A small distance piece sits on the output spindle of a milling head, between a shoulder and a bevel gear, and its length sets the preload of the spindle's two tapered roller bearings to 0.01 to 0.02 mm. The spindle is 20 mm thick there, and steps up to 24 mm at the shoulder with a 0.5 mm corner radius. The gear's flat face, 28.9 mm across, lies 5 mm from the shoulder, subject to the tolerances of each head. The locknut of the crossing input shaft turns just 13 mm from the spindle's axis. A locknut at the spindle's end clamps the stack, which runs at up to 4,000 rpm in grease. Plan for 1,000 a year.

The length has to suit each head, so the sleeve is a plain ring whose end faces are ground after the stack has been measured. It is turned from C45 tube.

Its outside is 24 mm, level with the spindle's shoulder. That leaves 1 mm to the locknut turning across it, and a wall of just under 2 mm. The bore is 20.1 mm, a loose fit, because the end faces do the work.

At the shoulder end the bore opens by 0.5 mm a side. Without that chamfer the sleeve would ride up on the spindle's corner radius and sit crooked. The contact ring that remains there is about 1.4 mm wide.

CAD program (FreeCAD, mm):

```python
"""Spindle sleeve."""

import FreeCAD as App
import Part
from FreeCAD import Vector

ROOT_R = 0.5  # corner radius at the spindle's shoulder, cleared by the bore's chamfer
GEAR_BORE = 20
GEAR_SEAT = 18
SPACER_PLAY = 0.1
WAIST_D = 24
WAIST_END = 13
DISTANCE_L = GEAR_SEAT - WAIST_END


def half_section(*points):
    """Half section of a turned piece from (diameter, z) corners."""
    corners = [Vector(d / 2, 0, z) for d, z in points]
    return Part.Face(Part.makePolygon(corners + corners[:1]))


def spindle_sleeve_outlines():
    """Inside and outside, from the spindle's shoulder at z = DISTANCE_L to the gear at z = 0. It is ground to length at assembly to set the preload."""
    bore = GEAR_BORE + SPACER_PLAY
    return [(bore + 2 * ROOT_R, DISTANCE_L), (bore, DISTANCE_L - ROOT_R), (bore, 0)], [(WAIST_D, DISTANCE_L), (WAIST_D, 0)]


inside, outside = spindle_sleeve_outlines()
sleeve = half_section(*inside, *outside[::-1]).revolve(Vector(0, 0, 0), Vector(0, 0, 1), 360)

result = sleeve
Part.show(result)
```
